An operator runs a bakery machine from a small control box on the side of its column, looking down at it while standing. The shell forms the box's floor, face and top; a flat back wall and two end plates close the rest. Room on the column is 300 mm along, 225 mm high and 150 mm out. The face takes a touch screen with a 192 x 138 mm cut-out, a 204 x 145 mm bezel and 34 mm of depth behind. It also takes three push buttons, 30 mm across, and a stop button with a 40 mm head. These four need 22.3 mm holes and 44 mm behind the face, plus cable room. Hands are wet and floury. Production is 60 a year.

Floor, sloping face and top come from one 1.5 mm sheet of stainless 304 with two bends, so no seam runs along the two long front edges. Laser cutting makes the screen and button openings in the flat before folding.

I lean the face back 15 degrees toward a standing operator. The box is 217 mm high and 282 mm long; it stands out 72 mm at the top and 130 mm at the bottom. The top button is the tight spot: 26 mm down the face the box is about 79 mm deep, which leaves some 35 mm for cable behind its 44 mm body.

The screen's centre is 118 mm along and 92 mm down the face. All four buttons stand in one column at 254 mm, beside the bezel. They are 40 mm apart, with 42 mm to the stop button at the bottom, so its larger head clears its neighbour by 7 mm.

The model, in CadQuery:

```python
"""Box shell."""

import math
import cadquery as cq

SKIN = 1.5
BUTTON_HOLE = 22.3
BOX_Y, BOX_Z, BOX_TOP_W, BOX_LEAN = (858, 1143), (995, 1212), 72, 15
BOX_H, BOX_L = BOX_Z[1] - BOX_Z[0], BOX_Y[1] - BOX_Y[0] - 2 * SKIN
BOX_LOW_W = BOX_TOP_W + BOX_H * math.tan(math.radians(BOX_LEAN))
SCREEN_CUT = (192, 138)
SCREEN_AT = (118, 92)
BUTTON_Y, BUTTON_DROPS, STOP_DROP = 254, (26, 66, 106), 148


def wedge(inset, r):
    """The box's solid form, drawn in by inset at the bottom, slope and top, with radius r along the slope."""
    lean = math.radians(BOX_LEAN)
    low_x = BOX_LOW_W - inset * math.tan(lean) - inset / math.cos(lean)
    top_x = BOX_TOP_W + inset * math.tan(lean) - inset / math.cos(lean)
    return (
        cq.Workplane("XZ")
        .polyline([(0, inset), (low_x, inset), (top_x, BOX_H - inset), (0, BOX_H - inset)])
        .close()
        .extrude(-BOX_L)
        .edges("|Y and (not <X)")
        .fillet(r)
    )


def box_face():
    """The screen box's sloping face, with x along the box and y up the slope from its top edge."""
    lean = math.radians(BOX_LEAN)
    return cq.Workplane(
        cq.Plane(origin=(BOX_TOP_W, 0, BOX_H), xDir=(0, 1, 0), normal=(math.cos(lean), 0, math.sin(lean)))
    )


def make_box_shell():
    screen = (
        box_face()
        .center(SCREEN_AT[0], -SCREEN_AT[1])
        .placeSketch(cq.Sketch().rect(*SCREEN_CUT).vertices().fillet(1))
        .extrude(-SKIN)
    )
    buttons = (
        box_face()
        .pushPoints([(BUTTON_Y, -drop) for drop in (*BUTTON_DROPS, STOP_DROP)])
        .circle(BUTTON_HOLE / 2)
        .extrude(-SKIN)
    )
    return wedge(0, 2 * SKIN).cut(wedge(SKIN, SKIN)).cut(screen).cut(buttons)


result = make_box_shell()
```
